Each levelling foot of the palletizing cell needs something to screw into. There are six per cell, so 1,800 a year, and I'd like one part for both places. Four sit inside the plinth, against the inner face of a 10 mm steel side wall, with the foot's axis 35 from that face. To let a spanner in, the wall has a notch 100 wide in front of each of these feet, and the notch's top edge is level with the plate's underside. Two sit centrally under the 50 mm wide steel tubes of the outriggers, one each. The foot has an M16 stud with a lock nut that tightens from below. Reckon on 3 kN on one foot when the arm is stretched over it. The floor may be wet from cleaning.

One square serves both places: 70 x 70, with the thread in the middle, puts the axis exactly 35 from the wall. It also sticks out 10 on each side of the 50 mm tube, which leaves a ledge for the weld.

Inside the plinth it is a cantilever, held along one edge. The corners are cut off by 8, so that edge is 54 long. At 15 thick, 3 kN x 35 mm over 54 x 15² / 6 gives 52 MPa, which is easy for S235. The same thickness gives the M16 thread seven turns, so no nut has to be welded on.

The weld to the wall needs a groove. The foot pushes up, so the plate pulls away from the wall at its lower edge, and there it lies flush with the notch and leaves no corner for a fillet. A fillet on top alone, with a throat of 4, would see 3 kN x 35 mm over 54 x 4² / 6, or about 730 MPa, and tear. So one lower edge has a 6 x 45° bevel, which is set against the wall and filled with weld, besides the fillet on top. With only 4 of that depth fused, and 13 from there to the top, the weld carries 8.1 kN on 54 x 4, or 37 MPa. Under the tubes the bevel does no harm, so it stays one part.

It is laser-cut, bevelled along that one edge, tapped through and welded in place. The powder coat goes on afterwards, together with the frame, with a plug in the thread so that the stud still goes in. The bare thread is greased when the foot is fitted, because of the wet floor.

The model, in build123d:

```python
"""Foot plate."""

from collections import namedtuple
from math import acos, sin, tan
from build123d import *

FOOT_PLATE = 70
FOOT_PLATE_T = 15
FOOT_M = 16
FOOT_BEVEL = 6  # the groove for the weld to the wall
PITCH = {3: 0.5, 4: 0.7, 5: 0.8, 6: 1, 8: 1.25, 10: 1.5, 12: 1.75, 16: 2}
UP = (0, 0, 1)


def segments(points):
    """Lines (a, b) and arcs (a, b, centre) round corners (u, v) or (u, v, k): k > 0 is a radius, k < 0 a chamfer."""
    corners = []
    for before, here, after in zip([points[-1], *points], points, [*points[1:], points[0]]):
        p, k = Vector(*here[:2]), here[2] if len(here) > 2 else 0
        if not k:
            corners.append((p, p, None))
            continue
        u, v = (Vector(*before[:2]) - p).normalized(), (Vector(*after[:2]) - p).normalized()
        half = acos(u.dot(v)) / 2
        leg = k / tan(half) if k > 0 else -k
        corners.append((p + u * leg, p + v * leg, p + (u + v).normalized() * (k / sin(half)) if k > 0 else None))
    chain = []
    for (a, b, centre), (following, _, _) in zip(corners, [*corners[1:], corners[0]]):
        chain += [(a, b) if centre is None else (a, b, centre), (b, following)]
    return [s for s in chain if (s[1] - s[0]).length > 1e-6]


def outline(points, plane=Plane.XY):
    edges = []
    for a, b, *centre in segments(points):
        if centre:
            middle = centre[0] + ((a + b) / 2 - centre[0]).normalized() * (a - centre[0]).length
        edges.append(Edge.make_three_point_arc(a, middle, b) if centre else Edge.make_line(a, b))
    return plane * Face(Wire(edges))


def spun(profile, plane=Plane.XY):
    """A profile of (radius, height) turned about the plane's z."""
    return Solid.revolve(outline(profile, Plane.XZ), 360, Axis.Z).moved(plane.location)


def oblong(x0, y0, x1, y1, k=0):
    return [(x0, y0, k), (x1, y0, k), (x1, y1, k), (x0, y1, k)]


def centred(width, height, k=0, x=0, y=0):
    return oblong(x - width / 2, y - height / 2, x + width / 2, y + height / 2, k)


def downward(z):
    return Plane((0, 0, z), x_dir=(1, 0, 0), z_dir=UP)


Bore = namedtuple("Bore", "at way kind d depth through head sink pitch")


def bores(kind, d, depth, plane, points, through=False, head=0, sink=0, pitch=0):
    """Holes that enter the plane against its normal."""
    flip = -1 if plane.z_dir.Z < -0.999 else 1
    return [Bore(plane.from_local_coords((u, flip * v, 0)), -plane.z_dir, kind, d, depth, through, head, sink, pitch) for u, v in points]


def tapped(m, depth, plane, points, through=False, fine=0):
    return bores("tap", m, depth, plane, points, through, pitch=fine or PITCH[m])


def pilot_depth(b):
    """How deep the drill's full diameter goes."""
    return b.depth + (0 if b.through else {"tap": 2 * b.pitch, "ream": 1, "drill": 0}[b.kind])


def pilot_d(b):
    return round(b.d - {"tap": b.pitch, "ream": 0.2, "drill": 0}[b.kind] + 0.001, 1)


def cutter(b):
    r, core, deep = b.d / 2, pilot_d(b) / 2, pilot_depth(b)
    mouth = [(b.head / 2, 0.5), (b.head / 2, -b.sink), (r, -b.sink)] if b.sink else [(b.head / 2, 0.5), (b.head / 2, 0), (r, r - b.head / 2)] if b.head else [(r, 0.5)]
    floor = [(r, -b.depth - 0.5), (0, -b.depth - 0.5)] if b.through else [(r, -b.depth), *([(core, -b.depth), (core, -deep)] if deep > b.depth else []), (0, -deep - 0.3 * 2 * core)]
    return spun([(0, 0.5), *mouth, *floor], Plane(b.at, z_dir=-b.way))


def finished(builder, holes=(), **sizes):
    """Drills the holes, and hands them on with the piece, with whatever sizes the machinist needs."""
    if holes:
        add([cutter(b) for b in holes], mode=Mode.SUBTRACT)
    piece = builder.part
    piece.sizes = dict(sizes, holes=list(holes))
    return piece


def plate(shape, thickness, holes=(), windows=(), rounds=()):
    """A flat piece on z = 0; windows and rounds (diameter, points) are cut with its outline."""
    with BuildPart() as piece:
        with BuildSketch():
            add(outline(shape))
            for window in windows:
                add(outline(window), mode=Mode.SUBTRACT)
            for diameter, points in rounds:
                with Locations(*points):
                    Circle(diameter / 2, mode=Mode.SUBTRACT)
        extrude(amount=thickness, dir=UP)
        return finished(piece, holes, shape=shape, thickness=thickness, windows=windows, rounds=rounds)


blank = plate(centred(FOOT_PLATE, FOOT_PLATE, -8), FOOT_PLATE_T, tapped(FOOT_M, FOOT_PLATE_T, downward(FOOT_PLATE_T), [(0, 0)], True))
with BuildPart() as foot_plate:
    add(blank)
    chamfer(foot_plate.edges().group_by(Axis.Z)[0].sort_by(Axis.X)[-1], FOOT_BEVEL)  # the lower edge that is set against the wall
result = foot_plate.part
result.sizes = dict(blank.sizes, bevel=FOOT_BEVEL)
```
